The pivot of a small carabiner's gate has to be fixed for good, yet let the gate swing freely through 47 degrees. The gate is a round aluminium bar, 5 mm across, whose two cheeks straddle a 2.2 mm flat of the frame. A 1.55 mm hole passes through all three, square to the bar's axis. At the hole each cheek is only 0.65 mm thick, with a hollow behind it, so it can't bear a hard squeeze. A spring inside the gate loads the pivot with up to about 42 N. Both ends lie where clothing and fingers rub, and sweat reaches them. 50,000 carabiners are assembled a year.

Cold heading from wire makes such a small pin without waste, and 304 stainless is ductile enough for it and resists sweat.

The shank is 1.5 mm, for 0.05 mm of play in the holes. In double shear it carries 42/(2 × 1.77), about 12 MPa. Bending governs, as the hollows leave the pin free between the flat and the cheeks, whose middles are 4.35 mm apart: 21 × (2.175 − 0.55) is 34 N·mm, and over a section modulus of 0.33 mm³ that makes about 100 MPa, half the yield strength of even annealed 304. The low domed head, 2.7 mm across and 0.6 mm high, rests on the crown of the round bar, as a cheek of 0.65 mm is too thin for a spot face.

Spreading a solid tail would swell the shank and pinch the cheeks. The tail is therefore hollow, with a 1 mm bore that begins only beyond the bar's 5 mm. Rolling it outward takes little force and leaves a flange 2.3 mm across and 0.3 mm high with a rounded edge. The blank's tail is about 1 mm long, which holds the metal for that flange.

The model, in CadQuery:

```python
"""Rivet. z = 0 is under the head. The blank's hollow tail is longer by the metal of the rolled flange."""

import cadquery as cq

GATE_D = 5
RIVET_D = 1.5
HEAD_D = 2.7
HEAD_H = 0.6
TAIL_D, TAIL_H, TAIL_BORE = 2.3, 0.3, 1  # semi-tubular, so that setting neither swells the shank nor pinches the gate
set_tail = True

tail_h = TAIL_H if set_tail else TAIL_H * (TAIL_D**2 - TAIL_BORE**2) / (RIVET_D**2 - TAIL_BORE**2)

# The head is domed above a third of its height
dome_h = HEAD_H * 2 / 3
dome_r = ((HEAD_D / 2) ** 2 + dome_h**2) / (2 * dome_h)
dome = cq.Workplane("XY", origin=(0, 0, HEAD_H - dome_r)).sphere(dome_r)
head = cq.Workplane("XY").circle(HEAD_D / 2).extrude(HEAD_H).intersect(dome)

shank = cq.Workplane("XY").circle(RIVET_D / 2).extrude(-GATE_D)

tail = (
    cq.Workplane("XY", origin=(0, 0, -GATE_D))
    .circle((TAIL_D if set_tail else RIVET_D) / 2)
    .circle(TAIL_BORE / 2)
    .extrude(-tail_h)
)
if set_tail:
    tail = tail.faces("<Z").edges().fillet(TAIL_H / 3)

result = head.union(shank).union(tail)
```
